A child starts and stops our toy robot with one large button on its chest, and may lean on it with 50 N at any point. The switch has to close wherever the button is pressed.

Heights are from the floor; y is from the wheel axle, front negative. The window is a full oval (superellipse, exponent 4) of 31.6 × 20.6 mm, centred at height 48.3. The chest wall is 2 mm thick, leans back by about 17° and has its outside at y −21.5 there.

Behind it stands a board with its face at y −13. It carries a switch of 6 × 6 mm, whose 3.5 mm plunger ends at y −18 when free. The switch closes after 1 mm, at 2.5 N, and springs back.

Behind the wall, glued flanges follow the window's ends, 0.05 mm outside its edge and no nearer to the middle than about 15 mm, and a plate ends below at height 36.7. Two screw bosses, 5 mm across, stand 16.5 mm to each side at height 58. We need 200,000 a year, for dry rooms.

Because the switch springs back, the button can be a loose cap with no spring of its own. It is injection moulded in ABS, 31.2 × 20.2 mm, with 0.2 mm of play in the window, and hollow behind a wall of about 1.5 mm.

A flange 1.2 mm thick keeps it in. It stands out 1 mm above and below only, and is 27 mm wide, clear of the flanges at the sides and 0.5 mm from the screw bosses. Its lower edge is at 37.2, 0.5 mm above the plate.

The stem ends at y −17.6, so it preloads the switch by 0.4 mm and closes it after 0.6. Two 2 mm stops, 4.3 mm either side, meet the board after 1 mm. Pressed at one end, the cap rocks on the far end of its flange, and the stem still moves 13.5 / 17.8 = 0.76 mm. One stop then takes up to 82 N, or 26 MPa.

The face leans 16.5° with the chest, has a 0.6 mm edge radius and carries three raised dots.

CAD program (CadQuery, mm):

```python
"""Chest button."""

import math
import cadquery as cq

WALL = 2.0
DRAFT = 0.6  # ribs, bosses and bores
SIDES = (1, -1)
PAD_WALL = 1.5
AXLE_Z, DRUM_R, BODY_END = 27, 26, 33
CHEST_RADII = [26.3, 27.5, 31, 38, 44.5, 46.8, 48.5, 44.3, 36.6, 30.4, 27.6, 26.3,
               25.6, 25.4, 25.4, 25.1, 23.8, 22.6, 22.4, 22.9, 24.6, 25.5, 25.8, 26]
BODY_ROWS = [(0, 1, 1), (6, 1, 1), (12, 0.99, 0.98), (17.5, 0.96, 0.87), (22, 0.87, 0.62), (25.2, 0.72, 0.38), (27.1, 0.53, 0.23),
             (28.1, 0.34, 0.16), (28.8, 0.18, 0.12), (29.8, 0.07, 0.07), (31.2, 0.02, 0.03), (BODY_END, 0, 0)]
BUTTON, BUTTON_Z, BUTTON_Y, BUTTON_LEAN, BUTTON_CURVES, BUTTON_FULLNESS = (31.2, 20.2), 48.3, -23, 16.5, (135, 66), 4
BUTTON_EDGE = 0.6
BUTTON_TRAVEL, BUTTON_FLANGE_X, BUTTON_STOP_X, BUTTON_STOP_D, FLANGE_T = 1, 13.5, 4.3, 2, 1.2
DOT_PITCH, DOT_Z, DOT_Y, DOT_D = 4.4, 42.3, -24.3, 1.6
BUTTON_BOARD_Y = -13
TACT_H = 5
TACT_D = 3.5
TACT_PRELOAD = 0.4


def slope(degrees):
    return math.tan(math.radians(degrees))


def post(at, way, d, length, draft=DRAFT):
    """A round post or hole that is d across at its start, and widens by the draft along way."""
    cone = cq.Solid.makeCone(d / 2, d / 2 + length * slope(draft), length, cq.Vector(*at), cq.Vector(*way))
    return cq.Workplane(obj=cone)


def crowned(radii, depth=0, half=20):
    """A barrel whose crown lies depth under the origin, and curves by the two radii along x and y."""
    long, short = radii[0] - depth, radii[1] - depth
    end = short - long + math.sqrt(long**2 - half**2)
    return (
        cq.Workplane("XZ")
        .moveTo(-half, -end)
        .threePointArc((0, -short), (half, -end))
        .lineTo(half, 0)
        .lineTo(-half, 0)
        .close()
        .revolve(360, (0, 0), (1, 0))
        .translate((0, 0, -radii[1]))
    )


def spline(points):
    edge = cq.Edge.makeSpline(points, periodic=True, parameters=list(range(len(points) + 1)))
    return cq.Wire.assembleEdges([edge])


def tangents(ring):
    return [(ring[(j + 1) % len(ring)] - p).normalized() + (p - ring[j - 1]).normalized() for j, p in enumerate(ring)]


def skin(rings, inset):
    """A smooth solid through rings of points that follow each other along x, lying inset under them."""
    wires, last = [], len(rings) - 1
    for i, ring in enumerate(rings):
        ways = [b - a for a, b in zip(rings[max(i - 1, 0)], rings[min(i + 1, last)])]
        points = [p + way.cross(about).normalized() * inset for p, way, about in zip(ring, ways, tangents(ring))]
        if i in (0, last):
            points = [cq.Vector(ring[0].x, p.y, p.z) for p in points]
        wires.append(spline(points))
    return cq.Workplane(obj=cq.Solid.makeLoft(wires))


def squircle(wide, high, fullness, count=32):
    """Points round a full oval, clockwise from its top."""
    turns = [2 * math.pi * k / count for k in range(count)]
    reach = [(abs(math.sin(t)) ** fullness + abs(math.cos(t)) ** fullness) ** (-1 / fullness) for t in turns]
    return [(wide / 2 * r * math.sin(t), high / 2 * r * math.cos(t)) for r, t in zip(reach, turns)]


def chest_skin(inset):
    rings = []
    for x, chest, waist in [(-x, *rest) for x, *rest in BODY_ROWS[:0:-1]] + BODY_ROWS:
        radii = [DRUM_R + (r - DRUM_R) * (chest if r > DRUM_R else waist) for r in CHEST_RADII]
        turns = [2 * math.pi * k / len(radii) for k in range(len(radii))]
        rings.append([cq.Vector(x, r * math.cos(t), AXLE_Z + r * math.sin(t)) for r, t in zip(radii, turns)])
    return skin(rings, inset)


def button_prism(more=0):
    """The chest button's outline, grown by more, through the chest; it narrows to the front."""
    rings = [[cq.Vector(x, y, BUTTON_Z + z)
              for x, z in squircle(*(size + 2 * (more + lean) for size in BUTTON), BUTTON_FULLNESS)]
             for y, lean in ((-30, -0.1), (-10, 0.1))]
    return cq.Workplane(obj=cq.Solid.makeLoft([spline(ring) for ring in rings], True))


def button_face(depth=0):
    return (
        crowned(BUTTON_CURVES, depth)
        .rotate((0, 0, 0), (1, 0, 0), 90 - BUTTON_LEAN)
        .translate((0, BUTTON_Y, BUTTON_Z))
    )


plunger = BUTTON_BOARD_Y - TACT_H + TACT_PRELOAD
button = button_prism().intersect(button_face()).faces("<Y").edges().fillet(BUTTON_EDGE)
flange = (
    cq.Workplane("XZ", origin=(0, -10, BUTTON_Z))
    .rect(2 * BUTTON_FLANGE_X, BUTTON[1] + 2)
    .extrude(20)
    .edges("|Y")
    .fillet(2)
)
button = (
    button.union(flange.intersect(chest_skin(WALL + 0.02)))
    .cut(chest_skin(WALL + FLANGE_T))
    .cut(button_prism(-PAD_WALL).intersect(button_face(PAD_WALL + 0.2)))
)

# the stem that presses the switch, and two stops that meet the board
stems = [post((0, plunger, BUTTON_Z), (0, -1, 0), TACT_D - 0.7, 10)]
stems += [post((s * BUTTON_STOP_X, BUTTON_BOARD_Y - BUTTON_TRAVEL, BUTTON_Z), (0, -1, 0), BUTTON_STOP_D, 15) for s in SIDES]
for stem in stems:
    button = button.union(stem.intersect(button_face(1)))

dots = cq.Workplane("XZ", origin=(0, DOT_Y, DOT_Z)).rarray(DOT_PITCH, 1, 3, 1).sphere(DOT_D / 2)

result = button.union(dots)
```
